One plate a year carries the left drive of a 1.35 kg robot. Datum: x outward from its inner face, y rearward from the front axle, z from the ground.

- Gearmotor on the inner face at y 120, z 20.65: boss 7 diameter, 2.5 high; M3 threads at y ±8.5 from it.
- Front axle: 4 mm shoulder screw with M3 end, y 0, z 20.65, nut inside.
- Both axles carry 22 mm pulleys starting 0.5 mm outside the plate. Belt pull: 30 N.
- M3 spacers outside at y 49 and 81, z 20.65.
- Corner block outside at y 158: 3.5 mm screw at z 22, 4 mm peg at z 12.
- Wire duct 13.2 × 8.2 passes at y 60, z 20.65.
- Floor top z 4.5, with slots 12.3 × 3.3 at y 0 and 120, 1.5 deep; lid z 35.
- Front wall groove 3.4 wide, bottom y -31.5; rear wall y 165.
- Rams on the front arrive through that groove.

The belt has no other adjustment, so this plate must hold the two axles 120 mm apart. It is laser-cut from 3 mm aluminium 6061, and the axle and motor holes are drilled in one jig.

Motor screws sit under the rear pulley, which runs only 0.5 mm away. Their heads are therefore sunk into the outer face. The cone is 1.66 mm deep, so 1.3 mm of metal stays beneath it. A 7.1 mm hole centres the motor's boss.

The front axle's M3 end passes a reamed 3 mm hole, which leaves the whole face for its 4 mm shoulder to bear on.

Two tabs, 12 mm long and 1.3 mm deep, stand in the floor slots and pass rams into the floor. They end short of the floor's underside. The front edge sits in the wall's groove with 0.3 mm to spare.

Five windows save mass and leave 4.5 mm strips along top and bottom. One of them also passes the wire duct.

CAD program (CadQuery, mm):

```python
"""Left motor plate. Its inner face lies on x = 0."""

import cadquery as cq

SIDES = (1, -1)  # left, right
CLEAR_M3, CLEAR_35 = 3.4, 4.0
SINK_M3 = 6.72
PEG_L = 1.3
LEAD_IN = 0.4  # chamfer on bores that take a pin or spigot
SLIP, GAP = 0.3, 0.5  # play of the corner block's peg in its hole, and room at the front edge; room at the rear wall
GROUND_GAP = 3
FLOOR_T, LID_T = 1.5, 1.5
FLOOR_TOP = GROUND_GAP + FLOOR_T
RAIL_H = 32
TOP = FLOOR_TOP + RAIL_H
LID_Z = TOP - LID_T
INNER_H = LID_Z - FLOOR_TOP
FRONT_Y, REAR_Y = -37.5, 165  # front edge of the lid; inner face of the rear wall
WHEEL_D = 41.3
AXLE_Z = WHEEL_D / 2
WHEELBASE = 120
PLATE_T = 3
MOTOR_HOLES = 17
MOTOR_BOSS_D = 7
SPACER_YS = (49, 81)
TAB_L, TAB_YS = 12, (0, WHEELBASE)  # the motor plates stand in the floor on tabs, which take the blows on the wedges
FRONT_WALL_T = 10
GROOVE_DEPTH = 4
MID_Z = FLOOR_TOP + INNER_H / 2
CORNER_Y = 158
CORNER_RAIL_Z = 12
CORNER_PLATE_Z = 22
CORNER_PEG_D = 4
POCKET_R = 4


def span(low, high):
    """Middle and length of a stretch."""
    return (low + high) / 2, abs(high - low)


PLATE_FRONT_Y = FRONT_Y + FRONT_WALL_T - GROOVE_DEPTH + SLIP
PLATE_WINDOWS, PLATE_WINDOW_Z = ((-25, -7), (7, 44), (53, 76), (86, 105), (135, 152)), (9, 30.5)  # the middle one passes the switch mount's duct
MOTOR_PILOT_D = MOTOR_BOSS_D + 0.1


def rounded_plate(ys, zs, radius):
    """A block as thick as the plate, with rounded corners."""
    y, length = span(*ys)
    z, height = span(*zs)
    return (
        cq.Workplane("YZ")
        .center(y, z)
        .rect(length, height)
        .extrude(PLATE_T)
        .edges("|X")
        .fillet(radius)
    )


tabs = (
    cq.Workplane("YZ")
    .pushPoints([(y, FLOOR_TOP - PEG_L / 2) for y in TAB_YS])
    .rect(TAB_L, PEG_L)
    .extrude(PLATE_T)
    .edges("|X and <Z")
    .chamfer(LEAD_IN)
)
plate = rounded_plate((PLATE_FRONT_Y, REAR_Y - GAP), (FLOOR_TOP, LID_Z), 1.5).union(tabs)
for ends in PLATE_WINDOWS:
    plate = plate.cut(rounded_plate(ends, PLATE_WINDOW_Z, POCKET_R))

outer_face = cq.Workplane("YZ", origin=(PLATE_T, 0, 0))
inner_face = cq.Workplane("ZY")

plate = (
    plate.copyWorkplane(outer_face)
    .pushPoints([(y, AXLE_Z) for y in SPACER_YS])
    .hole(CLEAR_M3)
    .pushPoints([(CORNER_Y, CORNER_PLATE_Z)])
    .hole(CLEAR_35)
    .pushPoints([(CORNER_Y, CORNER_RAIL_Z)])
    .hole(CORNER_PEG_D + SLIP)
    .pushPoints([(0, AXLE_Z)])
    .hole(3)  # reamed for the front axle's M3 end; its shoulder needs the whole face
    .copyWorkplane(inner_face)
    .pushPoints([(AXLE_Z, WHEELBASE)])
    .cskHole(MOTOR_PILOT_D, MOTOR_PILOT_D + 2 * LEAD_IN, 90)  # 25 mm gearmotor face: boss 7, two M3 holes 17 apart
    .copyWorkplane(outer_face)
    .pushPoints([(WHEELBASE + s * MOTOR_HOLES / 2, AXLE_Z) for s in SIDES])
    .cskHole(CLEAR_M3, SINK_M3, 90)
)

result = plate
```
